This is the left half of the outer body of a swimming toy fish, which floods in use. Measure from the tail hinge at half height: x forward, z up, y from the midplane. The right half meets it at y = 0 with a lip 1 mm high, set 1 mm in from the skin, ahead of x = 14. Its four bosses, for 2 x 8 mm tapping screws driven from the left, end in 4 mm spigots that reach y = 1.5 at (x, z) = (11, 14.8), (56, 23.3), (90, 4.5) and (8, -16.6). A tail knuckle 18.6 mm high swings 20° each way on an upright 2 mm pin, 24 mm long, on the midplane. A door closes the belly, a dorsal fin leaves the back, and a drive 30.6 mm wide sits inside. The left pectoral fin's root fills a notch in the rim beside the door. Its lug, 13 mm long and 1.5 mm thick, lies against the inside of the wall from y = 14.4 outward, and hangs by two 2.7 mm eyes on pegs of this shell at (x, z) = (54.6, -26.7) and (60.7, -25.5). A foam float, with its underside at z = 11, is pushed onto the screw tube at x = 56. The shell takes half of a 70 N pull on the tail, and the whole of one on the pectoral fin. Pool water; 200,000 a year.

The shell is a styled skin with many locating features, so I mould it in ABS with a 1.6 mm wall and draw it sideways. The skin leans 1.5° at the seam for release, and the eye, the gill crease and the scales, which are 0.15 mm deep, are formed in the same draw.

A rebate 1.1 mm deep takes the other half's lip and leaves 0.95 mm of skin outside it. Each screw runs down a 6.6 mm tube with a 4.2 mm counterbore. The head seats 3 mm from the midplane, on 1.5 mm of plastic that rests on the spigot.

At the tail the wall gives way to solid lugs above and below a notch 19.2 mm high. Half-bores of 2.2 mm in them hold the pin's ends over 2.4 mm each, so the pin is simply laid in before closing. Ribs at x = 38 and 68 fork the drive. Slots in the back pass the dorsal fin and let air out.

The model, in CadQuery:

```python
"""Left shell."""

import math
import cadquery as cq

DRAFT = 0.6  # ribs and hidden walls
BOSS_DRAFT = 1.0
RIB = 1.0  # at its tip
GAP = 0.1  # between mouldings that locate each other
BODY = [(-5, 11.8, -12.3, 4.9, 2.8), (0, 15.4, -16.5, 8.2, 2.8), (6, 18.4, -20.8, 11.5, 2.8), (14, 21.5, -25.9, 15, 2.8),
        (24, 24.7, -31.2, 18.4, 2.8), (36, 27.7, -35.5, 20.4, 2.8), (48, 29.5, -37.3, 21, 2.8), (61, 29.9, -36.3, 20.5, 2.8),
        (72, 27.6, -32.8, 19.1, 2.8), (82, 21.5, -26.8, 16.9, 2.7), (90, 13.7, -20, 14.1, 2.5), (96, 8.7, -13.5, 11.2, 2.4),
        (100, 6.2, -7.9, 8.1, 2.4), (102.3, 4.6, -3.9, 5.1, 2.3), (103.4, 3, -1, 2, 2.2)]
BACK_FULLNESS = 2.15
WIDEST = 0.47  # share of the depth, from the belly, at which the body is widest
SEAM_DRAFT = 1.5
WALL = 1.6
ROOM_REAR = 2.5  # the lugs behind it are solid
SNOUT_ROOM = [(95, 6.3, -11, 9, 2.4), (98, 4, -7, 6.5, 2.3), (99.8, 2.5, -3.5, 3.5, 2.2)]  # thicker behind the lips
LIP_WALL, LIP_HEIGHT, LIP_REAR = 0.95, 1.0, 14  # stepped joint of the shells
NOTCH_FRONT, NOTCH_HALF, NOTCH_BOW, NOTCH_DRAFT = 7, 9.6, 1.5, 3
MOUTH_CENTRE = 90  # the mouth's stations are bearings from this x: bearing, z, depth of the groove
MOUTH = [(0, 1, 1.2), (14, 1, 1.15), (29, 0.5, 1.05), (43, -0.6, 0.9), (57, -2.2, 0.7), (69, -3.8, 0.35), (77, -4.8, -0.15)]
LIP_ROLL = 2.1  # half width over which the lips roll into the groove
GILL = [(65, 16.5, -0.1), (61, 10, 0.3), (57.5, 2, 0.25), (56, -6, 0.25), (58, -15, 0.2), (63, -23, -0.1)]  # x, z, depth
GILL_R = 2.5
SCALES = [[(43.1, 19.2), (41.4, 17), (44.2, 15.7)], [(47.9, 23.5), (45.2, 20.5), (48.4, 18.6)], [(22, -3.8), (20.8, -6), (23.2, -7.9)],
          [(25, -7.6), (23.7, -10), (26.2, -11.8)], [(17.2, -17), (16, -19.4), (19, -21.3)], [(47.7, -22.1), (45, -24.6), (46.3, -27.3)]]
SCALE_R, SCALE_DEEP = 0.7, 0.15
EYE_AT, EYE_D, EYE_RISE = (77, 1.5), 11, 1.1
FIN_SLOT, FIN_SLOT_HALF = (4.7, 62.8), 1.5
VENT, VENT_HALF, SLOT_DRAFT = (64.6, 70), 1.0, 8
PECTORAL_AT = (59, -16, -30.5)
PECTORAL_RISE = 11
KEY_SPAN = (-7, 6)
KEY_TOP = 2.1
KEY_END = -14.4
LUG_THICK = 1.5
LUG_TOP = 8
LUG_PEGS, LUG_PEG_Z, LUG_PEG_D = (-3.6, 2.6), 4.6, 2.6  # of the shell, through the lug's eyes: they bear a pull of 70 N
DOOR_REAR, DOOR_BOW, DOOR_SHOULDER, DOOR_HALF, DOOR_CORNERS = 25.1, 0.9, 84, 14.1, (5, 4.5)
TAB_HALF, TAB_FRONT, TAB_BLEND = 7.3, 95, 2
DOOR_GAPS = (0.25, 2.4, 2.5, 0.9)  # sides, rear, chin, shoulders: heel and shoulders swing clear, and the shell floods and drains at both ends
DOOR_TOP, DOOR_DEEP, DOOR_SIZED_AT, DOOR_DRAFT = -6.5, 45, -28, 0.8  # the door's edge and its opening narrow upward
SHELL_SCREWS = [(11, 14.8), (56, 23.3), (90, 4.5), (8, -16.6)]  # x, z
TUBE_D = 6.6
COUNTERBORE_D = 4.2
BOSS_END = 1.5
HEAD_SEAT = 3
CLEAR_D = 2.2
FRAMES = (38, 68)  # ribs that fork the sealed housing
FLOAT_Z = 11
FLOAT_RIBS = (38, 62)
CELL_L = 44.3
STRIP = 0.4
CELL_SPRING = dict(wire=0.4, outer=3.6, active_coils=4, free_length=5.6, fitted_length=3.6)
HOUSE_WALL = 1.4
RIM_Z = -3
STEP_Z = -15
SEAL_Z = -21
BAY_REAR = 28
BAY_HALF = 10.9
BAY_R = 2
BAY_FRONT = BAY_REAR + CELL_L + CELL_SPRING["fitted_length"] + 2 * STRIP
SKIRT = 4.4
HOUSE_FRONT = 86
DECK_Z = RIM_Z + HOUSE_WALL
HOOD_Z = 7.6
HOOD_HALF = 13.9
PLAY = 0.1
HINGE_D = 2
HINGE_L = 24


def flank(y):
    """A workplane in x and z that faces the right flank."""
    return cq.Workplane("XZ", origin=(0, y, 0))


def totals(steps):
    """Running totals of the steps, from 0."""
    run = [0]
    for step in steps:
        run.append(run[-1] + step)
    return run


def evenly(fine, count):
    """Points at even steps along a fine polyline."""
    run = totals((b - a).Length for a, b in zip(fine, fine[1:]))
    points, i = [fine[0]], 0
    for k in range(1, count):
        s = run[-1] * k / count
        while run[i + 1] <= s:
            i += 1
        points.append(fine[i] + (fine[i + 1] - fine[i]) * ((s - run[i]) / (run[i + 1] - run[i])))
    return [*points, fine[-1]]


def quarter(x, mid, high, half, fullness, lean, past=0.0):
    """A quarter of the body's section, from the seam to the widest line of the right flank."""
    turns = [k * math.pi / 400 for k in range(201)]
    spread = [(math.sin(t) ** (2 / fullness), max(math.cos(t), 0) ** (2 / fullness)) for t in turns]
    return [cq.Vector(x, past - (half + past) * out, mid + (high - math.copysign(lean * half * out, high)) * up) for out, up in spread]


def spread(a, b, count):
    return [a + (b - a) * k / (count - 1) for k in range(count)]


def faired(rows, count):
    """Rows at even steps on smooth curves through the given ones."""
    run = totals(math.hypot(b[0] - a[0], b[3] - a[3]) for a, b in zip(rows, rows[1:]))
    curves = [cq.Edge.makeSpline([cq.Vector(row[0], row[i], 0) for row in rows], parameters=run) for i in range(1, len(rows[0]))]
    faired_rows = []
    for s in spread(0, run[-1], count):
        spots = [curve.positionAt(s, mode="parameter") for curve in curves]
        faired_rows.append((spots[0].x, *(spot.y for spot in spots)))
    return faired_rows


def inset(wall):
    """The body's rows, a wall further in."""
    rows = []
    for before, row, after in zip([BODY[0], *BODY], BODY, [*BODY[1:], BODY[-1]]):
        back, low, side = (wall * math.hypot(1, (after[i] - before[i]) / (after[0] - before[0])) for i in (1, 2, 3))
        rows.append((row[0], row[1] - back, row[2] + low, row[3] - side, row[4]))
    if wall > WALL / 3:
        spare = WALL - wall
        rows = [r for r in rows if r[0] <= MOUTH_CENTRE] + [(x + spare, a + spare, b - spare, w + spare, n) for x, a, b, w, n in SNOUT_ROOM]
    return faired(rows, 28)


def half_body(wall=0.0, past=0.0):
    """The right half of the body, or what lies a wall inside it; past: how far it reaches over the seam."""
    sections, lean = [], math.tan(math.radians(SEAM_DRAFT))
    for x, back, belly, half, fullness in inset(wall):
        mid = belly + (back - belly) * WIDEST
        fine = quarter(x, mid, back - mid, half, BACK_FULLNESS, lean, past)[:-1] + quarter(x, mid, belly - mid, half, fullness, lean, past)[::-1]
        points = evenly(fine, 16)
        step = (points[1] - points[0]).Length
        ways = [cq.Vector(0, -1, -lean) * step, cq.Vector(0, 1, -lean) * step]
        sections.append(cq.Wire.assembleEdges([cq.Edge.makeSpline(points, tangents=ways, parameters=list(range(17)), scale=False),
                                               cq.Edge.makeLine(points[-1], points[0])]))
    return cq.Solid.makeLoft(sections)


SKIN = half_body()


def on_skin(start, way):
    """Where a ray from inside leaves the right half of the body, and the normal there."""
    way = cq.Vector(*way)
    inside = cq.Vector(*start) + way
    ray = cq.Edge.makeLine(inside, inside + way * 60).intersect(SKIN)
    point = max((v.Center() for v in ray.Vertices()), key=lambda p: p.dot(way))
    face = SKIN.facesIntersectedByLine(inside, way, direction="AlongAxis")[-1]
    return point, face.normalAt(point).normalized()


def crease(line, radius):
    """A round tool run along the flank through (x, z, depth)."""
    spots = [(on_skin((x, 0, z), (0, -1, 0)), depth) for x, z, depth in line]
    path = cq.Edge.makeSpline([point + normal * (radius - depth) for (point, normal), depth in spots])
    sections = []
    for t in spread(0, 1, 9):
        way = path.tangentAt(t)
        plane = cq.Plane(path.positionAt(t), cq.Vector(0, 1, 0).cross(way).cross(way), way)
        sections.append(cq.Workplane(plane).circle(radius).val())
    return cq.Solid.makeLoft(sections)


def scale_mark(arc):
    """A fine groove, deepest in its middle, that runs out at both ends."""
    spots = [(on_skin((x, 0, z), (0, -1, 0)), depth) for (x, z), depth in zip(arc, (-0.03, SCALE_DEEP, -0.03))]
    path = cq.Edge.makeThreePointArc(*(point + normal * (SCALE_R - depth) for (point, normal), depth in spots))
    start, way = path.positionAt(0), path.tangentAt(0)
    return cq.Workplane(cq.Plane(start, way.cross(start - path.arcCenter()), way)).circle(SCALE_R).sweep(path)


def mouth():
    """The groove between the lips, from beyond the seam to the mouth's corner."""
    sections = []
    for bearing, z, depth in [(-MOUTH[1][0], *MOUTH[1][1:]), *MOUTH]:
        turn = math.radians(max(abs(bearing), 0.5))
        point, normal = on_skin((MOUTH_CENTRE, 0, z), (math.cos(turn), -math.sin(turn), 0))
        if bearing <= 0:
            side = -1 if bearing else 0
            point, normal = cq.Vector(point.x, side * point.y, point.z), cq.Vector(normal.x, side * normal.y, normal.z).normalized()
        up = (cq.Vector(0, 0, 1) - normal * normal.z).normalized()
        floor, rim = point - normal * depth, max(depth, 0) * 0.75 + 0.55
        lips = [(floor + up * (way * LIP_ROLL * 0.35) + normal * (rim * 0.62), floor + up * (way * LIP_ROLL) + normal * rim) for way in (1, -1)]
        corners = [lips[0][1], lips[0][1] + normal * 2, lips[1][1] + normal * 2, lips[1][1]]
        sections.append(cq.Wire.assembleEdges([cq.Edge.makeThreePointArc(floor, *lips[0]),
                                               *(cq.Edge.makeLine(a, b) for a, b in zip(corners, corners[1:])),
                                               cq.Edge.makeThreePointArc(*lips[1][::-1], floor)]))
    return cq.Solid.makeLoft(sections)


def eye():
    point, normal = on_skin((EYE_AT[0], 0, EYE_AT[1]), (0, -1, 0))
    radius = ((EYE_D / 2) ** 2 + EYE_RISE ** 2) / (2 * EYE_RISE)
    turn = math.atan(EYE_RISE / (EYE_D / 2))
    dome = (
        cq.Workplane("XZ")
        .moveTo(0, EYE_RISE)
        .threePointArc((radius * math.sin(turn), EYE_RISE - radius + radius * math.cos(turn)), (EYE_D / 2, 0))
        .lineTo(EYE_D / 2 + 0.6, -1.1)
        .lineTo(0, -1.1)
        .close()
        .revolve(360, (0, 0, 0), (0, 1, 0))
    )
    return dome.val().moved(cq.Location(cq.Plane(point, None, normal)))


def root_side(y):
    """A sketch plane beside the right pectoral fin's root that faces the right flank: along the root, and up from it."""
    rise = math.radians(PECTORAL_RISE)
    return cq.Plane(cq.Vector(PECTORAL_AT[0], y, PECTORAL_AT[2]), cq.Vector(math.cos(rise), 0, math.sin(rise)), cq.Vector(0, -1, 0))


def pectoral_key(play, end):
    """The notch in the rim of the right shell that the fin's root fills, from outside as far as y = end."""
    return (
        cq.Workplane(root_side(end))
        .center(sum(KEY_SPAN) / 2, KEY_TOP + play - 8 / 2)
        .rect(KEY_SPAN[1] - KEY_SPAN[0] + 2 * play, 8)
        .extrude(6)
    )


def pectoral_lug(play, end):
    """The lug on the right fin's root, as far inward as y = end; with play, the room that it takes in the shell's wall."""
    height = LUG_TOP - KEY_TOP + LUG_THICK + play
    return (
        cq.Workplane(root_side(end))
        .center(sum(KEY_SPAN) / 2, LUG_TOP + play - height / 2)
        .rect(KEY_SPAN[1] - KEY_SPAN[0] + 2 * play, height)
        .extrude(end - KEY_END + LUG_THICK + play)
    )


def lug_pegs():
    return [post(root_side(KEY_END).toWorldCoords((x, LUG_PEG_Z)), (0, -1, 0), LUG_THICK + 1.3, LUG_PEG_D - GAP, BOSS_DRAFT) for x in LUG_PEGS]


def door_plan(grow, rear, front, ahead):
    """The belly door seen from below: a rounded plate with a round tab under the chin."""
    back, shoulder, half = DOOR_REAR - rear, DOOR_SHOULDER + ahead, DOOR_HALF + grow
    tab, tip = TAB_HALF + grow, TAB_FRONT + front
    outline = (
        cq.Workplane()
        .moveTo(back - DOOR_BOW, 0)
        .lineTo(back, -half)
        .lineTo(shoulder, -half)
        .lineTo(shoulder, -tab)
        .lineTo(tip - tab, -tab)
        .threePointArc((tip, 0), (tip - tab, tab))
        .lineTo(shoulder, tab)
        .lineTo(shoulder, half)
        .lineTo(back, half)
        .close()
    )
    plan = cq.Face.makeFromWires(outline.val())
    corners = [(back, half, DOOR_CORNERS[0] + grow), (shoulder, half, DOOR_CORNERS[1] + grow), (shoulder, tab, TAB_BLEND - grow)]
    for x, y, radius in corners:
        plan = plan.fillet2D(radius, [v for v in plan.Vertices() if math.hypot(v.Center().x - x, abs(v.Center().y) - y) < GAP])
    return plan.outerWire()


def notch(taller=0.0, longer=0.0):
    """The cut in the tail end that takes the knuckle."""
    half, front = NOTCH_HALF + taller, NOTCH_FRONT + longer
    plan = (
        flank(0)
        .moveTo(front, -half)
        .threePointArc((front + NOTCH_BOW, 0), (front, half))
        .lineTo(-15, half)
        .lineTo(-15, -half)
        .close()
        .val()
    )
    wider = plan.offset2D(lean(20, NOTCH_DRAFT), "intersection")[0].moved(cq.Location((0, -20, 0)))
    return cq.Solid.makeLoft([plan, wider], True)


def lean(height, draft=DRAFT):
    return abs(height) * math.tan(math.radians(draft))


def post(tip, way, length, d, draft=DRAFT):
    """A round boss, d across at its tip, that widens along way toward its root."""
    return cq.Solid.makeCone(d / 2, d / 2 + lean(length, draft), length, cq.Vector(tip), cq.Vector(way))


def rib(plane, first, second, length, draft=DRAFT):
    """A rib whose tip spans first and second on the plane; it widens over length, along the plane's normal."""
    wide, high = abs(first[1] - first[0]), abs(second[1] - second[0])
    more = 2 * lean(length, draft)
    return (
        plane.center(sum(first) / 2, sum(second) / 2)
        .rect(wide, high)
        .workplane(offset=length)
        .rect(wide + more, high + more)
        .loft(ruled=True)
    )


def about(middle, width):
    return middle - width / 2, middle + width / 2


def seam_face(wall):
    return cq.Workplane(obj=half_body(wall)).faces(">Y").val()


def door_outlines(gaps):
    """The door's outline inside the body and below it, with gaps at its sides, rear, chin and shoulders."""
    narrower = lean(DOOR_SIZED_AT - DOOR_TOP, DOOR_DRAFT)
    return [door_plan(*(gap - narrower + lean(z - DOOR_TOP, DOOR_DRAFT) for gap in gaps)).moved(cq.Location((0, 0, z)))
            for z in (DOOR_TOP, DOOR_TOP - DOOR_DEEP)]


def door_prism(gaps):
    return cq.Workplane(obj=cq.Solid.makeLoft(door_outlines(gaps), True))


def back_slots():
    """Through the seam of the right shell's back: the dorsal fin's slot, and the vent ahead of it."""
    plan = cq.Workplane(origin=(0, 0, NOTCH_HALF + 5))
    for (rear, front), half in ((FIN_SLOT, FIN_SLOT_HALF), (VENT, VENT_HALF)):
        flare = lean(half + LIP_HEIGHT + GAP, SLOT_DRAFT)
        plan = plan.polyline([(rear, -half), (front, -half), (front + flare, LIP_HEIGHT + GAP), (rear - flare, LIP_HEIGHT + GAP)]).close()
    return plan.extrude(35)


def rear_stop():
    """The rib of the right shell behind the battery bay."""
    return rib(flank(-6), (BAY_REAR - SKIRT - RIB, BAY_REAR - SKIRT), (SEAL_Z + 1, STEP_Z), 15)


def bay_block(z, grow, front=None):
    """The battery bay's outline, grown all round, raised from z; front moves its front end."""
    rear, front = BAY_REAR - grow, front or BAY_FRONT + grow
    return (
        cq.Workplane(origin=((rear + front) / 2, 0, z))
        .rect(front - rear, 2 * (BAY_HALF + grow))
        .extrude(5)
        .edges("|Z")
        .fillet(BAY_R + grow)
    )


def shell_room(boss_d):
    """What is hollow in a shell: all but its lugs, bosses and ribs."""
    outside, house_half = 12, BAY_HALF + SKIRT
    housing = (
        flank(-house_half - GAP)
        .center(sum(FRAMES) / 2, (SEAL_Z + DECK_Z) / 2)
        .rect(BAY_FRONT, DECK_Z - SEAL_Z + 2 * GAP)
        .extrude(-outside)
    )
    room = cq.Workplane(obj=half_body(WALL, LIP_HEIGHT + 0.5))
    for low, front in ((STEP_Z, HOUSE_FRONT), (SEAL_Z, None)):  # seats for the housing's front corners
        room = room.union(bay_block(low - GAP, SKIRT - lean(low - RIM_Z) + GAP, front))
    room = room.cut(notch(WALL, -0.9).moved(cq.Location((0, 2, 0))))
    room = room.cut(rib(flank(2), (-10, ROOM_REAR), (-25, 25), 20))
    for x in FRAMES:
        frame = rib(flank(-HOOD_HALF - 2 * GAP), about(x, RIB), (SEAL_Z - 2.5, DECK_Z + 2.5), outside)
        room = room.cut(frame.cut(housing))
    room = room.cut(rib(flank(-TAB_HALF - 0.5), (HOUSE_FRONT + GAP, HOUSE_FRONT + GAP + RIB), (-11, -4), outside))
    room = room.cut(rear_stop())
    for x in FLOAT_RIBS:
        room = room.cut(rib(flank(-10), about(x, RIB), (HOOD_Z + 2 * GAP, FLOAT_Z - GAP / 2), outside))
    for x, z in SHELL_SCREWS:
        room = room.cut(post((x, -BOSS_END, z), (0, -1, 0), 20, boss_d, BOSS_DRAFT))
    return room


def lip_rebate():
    """The room for the other shell's lip."""
    seam = seam_face(LIP_WALL).moved(cq.Location((0, -LIP_HEIGHT - GAP, 0)))
    ahead = cq.Workplane(origin=(LIP_REAR, 0, 0)).box(100, 100, 100, centered=(False, True, True))
    return cq.Workplane(obj=cq.Solid.extrudeLinear(seam, cq.Vector(0, LIP_HEIGHT + 0.5, 0))).intersect(ahead)


def shell(boss_d):
    """The shell with the rebate, drawn as the right one."""
    body = cq.Workplane(obj=SKIN).union(cq.Workplane(obj=eye())).cut(mouth()).cut(crease(GILL, GILL_R))
    for arc in SCALES:
        body = body.cut(scale_mark(arc))
    body = (
        body.cut(lip_rebate())
        .cut(shell_room(boss_d))
        .cut(notch())
        .cut(door_prism(DOOR_GAPS).cut(rear_stop()))
        .cut(back_slots())
        .cut(pectoral_key(GAP / 2, KEY_END + 1))
        .cut(pectoral_lug(GAP / 2, KEY_END + 1))
    )
    for peg in lug_pegs():
        body = body.union(cq.Workplane(obj=peg))
    return body.cut(cq.Workplane().cylinder(HINGE_L + 0.6, HINGE_D / 2 + PLAY))


part = shell(TUBE_D)
for x, z in SHELL_SCREWS:
    part = part.cut(post((x, -HEAD_SEAT, z), (0, -1, 0), 20, COUNTERBORE_D))
part = part.cut(flank(-BOSS_END + GAP).pushPoints(SHELL_SCREWS).circle(CLEAR_D / 2).extrude(HEAD_SEAT))

result = part.mirror("XZ")
```
